A driverless pallet stacker steers by turning its whole drive unit about a vertical axis. This gear is fixed to the drive and is turned by a servo's pinion.

- It sits on the gearbox top (z = 0), centred by a 115 mm spigot.
- A slewing bearing lies on it at z = 25. The inner ring, 115 to 174 mm, turns with the gear; the outer ring, to 240 mm, stands still.
- Six M8 screws on a 139 mm circle pass through and clamp gearbox, gear and bearing together.
- The pinion has 20 teeth, module 2, 20° pressure angle, with its axis 143 mm from the steering axis. Its teeth span z = 1.5 to 27.5.
- Steering torque is 235 N m, 600 N m at peak, over ±95°.
- Dry indoor use; 400 a year.

The centre distance settles the tooth count: 2 x 143/2 - 20 = 123 teeth, 246 mm pitch diameter. At peak the tooth force is 600/0.123 = 4.9 kN. Over 21.5 mm of shared face that bends a tooth at about 250 MPa, so I choose 42CrMo4 with induction-hardened teeth.

The gear is turned, drilled and hobbed. Only part of the circle ever meshes, but a hob cuts all round, so the teeth run the full ring.

The toothed body is 23 mm high. A raised hub, 170 mm across, brings the height to 25 mm and touches only the bearing's inner ring; the fixed outer ring clears the body by 2 mm. The 115 mm bore is ground after hardening, because it centres the gear and so sets the mesh. Teeth are thinned by 0.15 mm for backlash. The six holes are 9 mm, plain clearance for M8.

The model, in build123d:

```python
"""Ring gear."""

import math
from build123d import *

MODULE = 2
RING_TEETH = 123
BACKLASH = 0.15
RING_FACE = 23
RING_H = 25
HUB_D = 170
SLEW_BORE = 115
INNER_PCD = 139
PASSES = {3: 3.4, 4: 4.5, 5: 5.5, 6: 6.6, 8: 9, 10: 11, 12: 13.5, 16: 17.5}
CUT = Mode.SUBTRACT


def sin(degrees):
    return math.sin(math.radians(degrees))


def cos(degrees):
    return math.cos(math.radians(degrees))


def tan(degrees):
    return math.tan(math.radians(degrees))


def bolt_circle(d, count, first=0):
    return [(d / 2 * cos(first + 360 * k / count), d / 2 * sin(first + 360 * k / count)) for k in range(count)]


def outline(corners):
    """A face through the corners (x, y), each rounded if a radius follows."""
    points, edges, ends = [Vector(c[0], c[1]) for c in corners], [], []
    for k, corner in enumerate(corners):
        p, radius = points[k], corner[2] if len(corner) > 2 else 0
        before, after = (points[k - 1] - p).normalized(), (points[(k + 1) % len(points)] - p).normalized()
        half = before.get_angle(after) / 2
        reach = radius / tan(half)
        ends.append((p + before * reach, p + after * reach))
        if radius:
            edges.append(Edge.make_three_point_arc(ends[k][0], p + (before + after).normalized() * (radius / sin(half) - radius), ends[k][1]))
    edges += [Edge.make_line(ends[k - 1][1], ends[k][0]) for k in range(len(ends)) if (ends[k - 1][1] - ends[k][0]).length > 1e-6]
    face = Face(Wire.combine(edges)[0])
    return face if face.normal_at().Z > 0 else -face


def rod(d, start, end, mode=Mode.ADD):
    way = Vector(end) - Vector(start)
    add(Solid.make_cylinder(d / 2, way.length, Plane(start, z_dir=way)), mode=mode)


def bores(points, d, z0, z1, mode=CUT):
    for x, y in points:
        rod(d, (x, y, z0), (x, y, z1), mode)


def turned(profile, mode=Mode.ADD, at=Location()):
    """Revolves a profile of (diameter, z) about the z axis of at."""
    add(at * Solid.revolve(Plane.XZ * outline([(p[0] / 2, *p[1:]) for p in profile]), 360, Axis.Z), mode=mode)


def spur_outline(teeth):
    """Involute teeth at 20 degrees; the first is centred on +x."""
    pitch = MODULE * teeth / 2
    base, tip, root = pitch * cos(20), pitch + MODULE, pitch - 1.25 * MODULE

    def involute(r):
        return math.tan(angle := math.acos(min(base / r, 1))) - angle

    def point(r, k, side):
        angle = 2 * math.pi * k / teeth + side * ((math.pi * MODULE / 2 - BACKLASH) / (2 * pitch) + involute(pitch) - involute(r))
        return Vector(r * math.cos(angle), r * math.sin(angle))

    start, edges = max(base, root), []
    radii = [start + (tip - start) * n / 4 for n in range(5)]
    for k in range(teeth):
        edges += [Edge.make_spline([point(r, k, side) for r in radii]) for side in (-1, 1)]
        edges += [Edge.make_line(point(tip, k, -1), point(tip, k, 1)), Edge.make_line(point(root, k, 1), point(root, k + 1, -1))]
        edges += [Edge.make_line(point(root, k, side), point(base, k, side)) for side in (-1, 1) if root < base]
    return Face(Wire.combine(edges)[0])


with BuildPart() as gear:
    extrude(spur_outline(RING_TEETH), RING_FACE, dir=(0, 0, 1))
    turned([(0, RING_FACE), (HUB_D + 8, RING_FACE), (HUB_D, RING_H), (0, RING_H)])
    turned([(0, 0), (SLEW_BORE + 1, 0), (SLEW_BORE, 0.5), (SLEW_BORE, RING_H - 0.5), (SLEW_BORE + 1, RING_H), (0, RING_H)], CUT)
    bores(bolt_circle(INNER_PCD, 6), PASSES[8], 0, RING_H)

result = gear.part
```
